- Closes a drone's tail and keeps its battery home. Origin: aircraft centre at ground level; x left, y aft, z up.
- Fuselage: 101 mm wide, 2 mm walls ending at y 116, rear face y 138, corners 20. Floor rim at z 71.5, roof underside z 127.5. From 2.9 mm inside the outline the floor rises to z 73.
- Hinge: 2 mm vertical pin at (50.8, 116); room for a knuckle from z 88 to 110.5. Opens 140°.
- Battery: 88 × 45 mm, 1.5 kg, end at y 132.5, middle z 101.5, top z 124. A foam pad, 26 × 20 × 8 mm, is to press it by 1.5 mm. Worst push aft: 30 N. The battery's pull loop lies folded on its end: x 2 to 38, z 94 to 109, 1.2 mm thick.
- Lock: a cam hangs from the roof at (-24, 105), z 125 to 127, 9 mm wide, reaching 10 mm. It turns 135°, and the door must stop it at both ends.
- Catch window in the right wall: y 86 to 92.3, 16 mm high, middle z 100.
- Cooling air leaves here. 200 a year.

Hinge knuckle, catch and the tongue for the lock all belong to the door, so one PA12 print replaces an assembly. The walls are 2 mm and the back is 4 mm from z 76 up, against knocks; behind the pad it is 2 mm, and there it stands 3 mm proud of the rear face.

A tongue under the roof hooks round the cam. It is 1.9 mm thick and passes 1 mm above the battery. Two straight edges in it stop the cam's turn.

The catch is a 2 mm leaf on the right side. Lifting its barb by 1.5 mm, 24 mm from the root, strains it by 3 × 2 × 1.5 / (2 × 24²) = 0.8%, which nylon bears again and again. Its tip is bent out for a finger, and it holds the door while the cam is open.

A frame round the pad's seat stands 0.5 mm behind the battery, so a hard push meets nylon and not foam. Beside it, four slots let the air out. The knuckle is drilled to 2.05 mm for the pin.

CAD program (CadQuery, mm):

```python
"""Tail door."""

import cadquery as cq

ARM_T = 6
ARM_Z = 67
ARM_TOP = ARM_Z + ARM_T
SKIN_T = 1.5  # the rim of the floor
PLATE_T = 3
DECK_TOP = ARM_TOP + PLATE_T
HULL_W, NOSE_Y, TAIL_Y, HULL_R = 101, -158, 138, 20
HULL_Z, HULL_TOP = 70, 128.5
SIDE_X = HULL_W / 2
WALL, FIT = 2, 0.3  # printed walls, and the play round printed pieces
ROOF_T = 1
WALL_Z, ROOF_Z = HULL_Z + SKIN_T, HULL_TOP - ROOF_T
VENT_W, VENT_L, VENT_PITCH, VENTS = 4, 18, 7, 5  # the cooling air leaves by the tail floor and the door
DOOR_VENT_X = 14
TRAY_T = 3
TRAY_TOP = DECK_TOP + TRAY_T
BATTERY_H = 45
BATTERY_L = 230
BATTERY_Y, BATTERY_Z = -97.5, TRAY_TOP
BATTERY_MID = BATTERY_Z + BATTERY_H / 2
BATTERY_END = BATTERY_Y + BATTERY_L
HINGE = (50.8, 116)
KNUCKLE_D, KNUCKLE_FROM, KNUCKLE_TO, KNUCKLE_PLAY = 4.6, 88, 110.5, 0.2
HINGE_BORE = 2.05
DOOR_GAP, DOOR_CHAMFER = 0.6, 0.6  # over the floor and under the roof
DOOR_TOP = ROOF_Z - DOOR_GAP
DOOR_BACK_T = 4  # the wall behind the battery
DOOR_BOLT = (-24, 105)
BOLT_SPRING_H = 0.5
CAM_W = 9
CAM_R = 10
CAM_T = 2
CAM_ANGLE = 225
CAM_Z = ROOF_Z - BOLT_SPRING_H - CAM_T
TONGUE_W, TONGUE_AHEAD, TONGUE_R = 32, 13, 3  # it hooks round the cam
LATCH_Z, LATCH_H, LATCH_T, LATCH_ROOT_L = 100, 20, 2, 6  # a spring catch on the right wall, which holds the door with the cam open too
BARB_Y, BARB_L, BARB_H, BARB_DEPTH = 92, 5, 14, 1.5
LATCH_TIP_L = 8
LATCH_TIP_OUT = 4
STOP_W, STOP_H, STOP_GAP = 31, 25, 0.5  # a frame on the door stops the battery this far off its seat
DOOR_PAD, DOOR_PAD_R, DOOR_PAD_T, DOOR_PAD_SQUEEZE = (26, 20), 3, 8, 1.5  # within that frame, it presses the battery home
DOOR_PAD_X = -16


def hull(low, high, inset=0):
    """The fuselage's outline, as a block between two heights."""
    return (
        cq.Workplane("XY", origin=(0, (NOSE_Y + TAIL_Y) / 2, low))
        .rect(HULL_W - 2 * inset, TAIL_Y - NOSE_Y - 2 * inset)
        .extrude(high - low)
        .edges("|Z")
        .fillet(HULL_R - inset)
    )


def wall_ring(width, y_from, y_to, low, high):
    """The fuselage wall between two stations."""
    span = (
        cq.Workplane("XY", origin=(0, (y_from + y_to) / 2, low))
        .rect(2 * HULL_W, y_to - y_from)
        .extrude(high - low)
    )
    return hull(low, high).cut(hull(low, high, width)).intersect(span)


def cam_sweep(height):
    """The room that the cam's lobe takes as it leaves its locked place."""
    disc = cq.Workplane("XY").circle(CAM_R + FIT).extrude(height)
    return (
        cq.Workplane("XY", origin=(0, -CAM_W / 2, 0))
        .rect(2 * CAM_R, 2 * CAM_R, centered=False)
        .extrude(height)
        .intersect(disc)
    )


edge = HINGE[1] + FIT
door = (
    wall_ring(WALL, edge, TAIL_Y, WALL_Z + DOOR_GAP, DOOR_TOP)
    .faces("<Z")
    .edges()
    .chamfer(DOOR_CHAMFER)  # it rides up onto the floor
)

# Room for the shell's two knuckles, and the middle knuckle between them
for low, high in ((WALL_Z, KNUCKLE_FROM + KNUCKLE_PLAY), (KNUCKLE_TO - KNUCKLE_PLAY, ROOF_Z)):
    door = door.cut(cq.Workplane("XY", origin=(*HINGE, low)).circle(KNUCKLE_D / 2 + FIT).extrude(high - low))
knuckle = (
    cq.Workplane("XY", origin=(*HINGE, KNUCKLE_FROM + KNUCKLE_PLAY))
    .circle(KNUCKLE_D / 2)
    .extrude(KNUCKLE_TO - KNUCKLE_FROM - 2 * KNUCKLE_PLAY)
)
bore = cq.Workplane("XY", origin=(*HINGE, WALL_Z)).circle(HINGE_BORE / 2).extrude(ROOF_Z - WALL_Z)
door = door.union(knuckle).cut(bore)

# Thicker back, against knocks
back = (
    cq.Workplane("XY", origin=(0, TAIL_Y, DECK_TOP))
    .rect(HULL_W, 2 * DOOR_BACK_T)
    .extrude(DOOR_TOP - DECK_TOP)
    .intersect(hull(DECK_TOP, DOOR_TOP, WALL / 2))
)
door = door.union(back)

# Tongue: its hook lies ahead of the cam, and its two straight edges stop the cam's turn
tongue_t = DOOR_TOP - CAM_Z
cam_room = cq.Workplane("XY", origin=(*DOOR_BOLT, CAM_Z)).circle(CAM_W / 2 + STOP_GAP).extrude(tongue_t)
side_room = (
    cq.Workplane("XY", origin=(DOOR_BOLT[0] - CAM_W / 2 - FIT, DOOR_BOLT[1] + CAM_W / 2 - TONGUE_W, CAM_Z))
    .rect(TONGUE_W, TONGUE_W, centered=False)
    .extrude(tongue_t)
)
tongue = (
    cq.Workplane("XY", origin=(DOOR_BOLT[0], DOOR_BOLT[1] - TONGUE_AHEAD, CAM_Z))
    .rect(TONGUE_W, TAIL_Y, centered=(True, False))
    .extrude(tongue_t)
    .faces("<Y")
    .edges("|Z")
    .fillet(TONGUE_R)
    .intersect(hull(CAM_Z, DOOR_TOP, WALL / 2))
    .cut(cam_room)
    .cut(side_room)
    .cut(cam_sweep(tongue_t).rotate((0, 0, 0), (0, 0, 1), CAM_ANGLE).translate((*DOOR_BOLT, CAM_Z)))
)
door = door.union(tongue)

# The battery's stop, with a seat for the pad; a hand shuts the door by its back. The vents lie beside it
stop = (
    cq.Workplane("XZ", origin=(DOOR_PAD_X, BATTERY_END + STOP_GAP, BATTERY_MID))
    .rect(STOP_W, STOP_H)
    .extrude(STOP_GAP + DOOR_PAD_SQUEEZE - DOOR_PAD_T - WALL)
    .edges("|Y")
    .fillet(DOOR_PAD_R + WALL)
)
seat = (
    cq.Workplane("XZ", origin=(DOOR_PAD_X, BATTERY_END + DOOR_PAD_T - DOOR_PAD_SQUEEZE, BATTERY_MID))
    .rect(DOOR_PAD[0] + 2 * FIT, DOOR_PAD[1] + 2 * FIT)
    .extrude(DOOR_PAD_T)
    .edges("|Y")
    .fillet(DOOR_PAD_R + FIT)
)
vents = (
    cq.Workplane("XZ", origin=(DOOR_VENT_X, TAIL_Y, BATTERY_MID))
    .rarray(VENT_PITCH, 1, VENTS - 1, 1)
    .slot2D(2 * VENT_L, VENT_W, 90)
    .extrude(DOOR_BACK_T)
)
door = door.union(stop).cut(seat).cut(vents)

# Latch, with its tip bent out for a finger, and its barb
inner, outer, tip = -SIDE_X - FIT, -SIDE_X - FIT - LATCH_T, BARB_Y - BARB_L
latch = (
    cq.Workplane("XY", origin=(0, 0, LATCH_Z))
    .polyline([
        (WALL / 2 - SIDE_X, edge),
        (WALL / 2 - SIDE_X, edge + LATCH_ROOT_L),
        (outer, edge + LATCH_ROOT_L - LATCH_T),
        (outer, tip),
        (outer - LATCH_TIP_OUT, tip - LATCH_TIP_L),
        (inner - LATCH_TIP_OUT, tip - LATCH_TIP_L),
        (inner, tip),
        (inner, edge),
    ])
    .close()
    .extrude(LATCH_H / 2, both=True)
)
barb = (
    cq.Workplane("XY", origin=(0, 0, LATCH_Z))
    .polyline([
        (inner, tip),
        (BARB_DEPTH - SIDE_X, BARB_Y - 0.8),
        (BARB_DEPTH - SIDE_X, BARB_Y),
        (inner, BARB_Y),
    ])
    .close()
    .extrude(BARB_H / 2, both=True)
)

result = door.union(latch).union(barb)
```
